The arm that carries a furnace's receiving chamber is a ladder of two steel uprights, each 60 mm thick, with 170 mm between their facing sides. Three cross members join them, the outer two 367 mm apart. The chamber's 2.3 kN hangs 365 mm beyond the middle of the gap. A straight sensing rail is laid across two of the members, so their sides must be flush with the uprights. The arm works in a warm, dry hall. Sixty cross members are needed a year.

Flush sides fix the thickness at 60 mm; height and wall are mine to choose. I take S235 stock box section 60 x 60 with a 4 mm wall, sawn square to 170 mm and welded all round. A height of 70 mm would be stiffer but couldn't be bought: 70 x 60 is not a standard size, and 10 m a year is too little to have it rolled.

The overhang pulls the top member and pushes the bottom one with 2.3 x 365 / 367 = 2.3 kN, which is 2.7 MPa on 855 mm². Even if a single member took the whole vertical load, its end moment of 2.3 kN x 85 mm would give only 13.5 MPa, and that single member would bend by 0.01 mm. The closed section is there for stiffness, also in twist when the arm starts and stops.

Both ends are closed by welding, so a 6.6 mm vent is drilled at mid-length. It faces down, where dirt and water stay out.

The model, in CadQuery:

```python
"""Arm rung, drawn standing on end: Z runs from one upright to the other, and +X faces down in the arm."""

import cadquery as cq

ARM_W = 60
ARM_POST = 80
ARM_RUNG = 60
ARM_POST_X = (-490, -240)
CLEAR = {3: 3.4, 4: 4.5, 5: 5.5, 6: 6.6, 8: 9, 10: 11, 12: 13.5, 16: 17.5}


def box_section(w, h, wall, length):
    outer = cq.Workplane("XY").box(w, h, length, centered=(True, True, False)).edges("|Z").fillet(2 * wall)
    inner = (
        cq.Workplane("XY")
        .box(w - 2 * wall, h - 2 * wall, length, centered=(True, True, False))
        .edges("|Z")
        .fillet(wall)
    )
    return outer.cut(inner)


def vented_section(w, h, wall, length):
    """Box section that welding closes, with a vent in its underside, +X."""
    vent = cq.Workplane("YZ").center(0, length / 2).circle(CLEAR[6] / 2).extrude(max(w, h))
    return box_section(w, h, wall, length).cut(vent)


result = vented_section(ARM_RUNG, ARM_W, 4, ARM_POST_X[1] - ARM_POST_X[0] - ARM_POST)
```
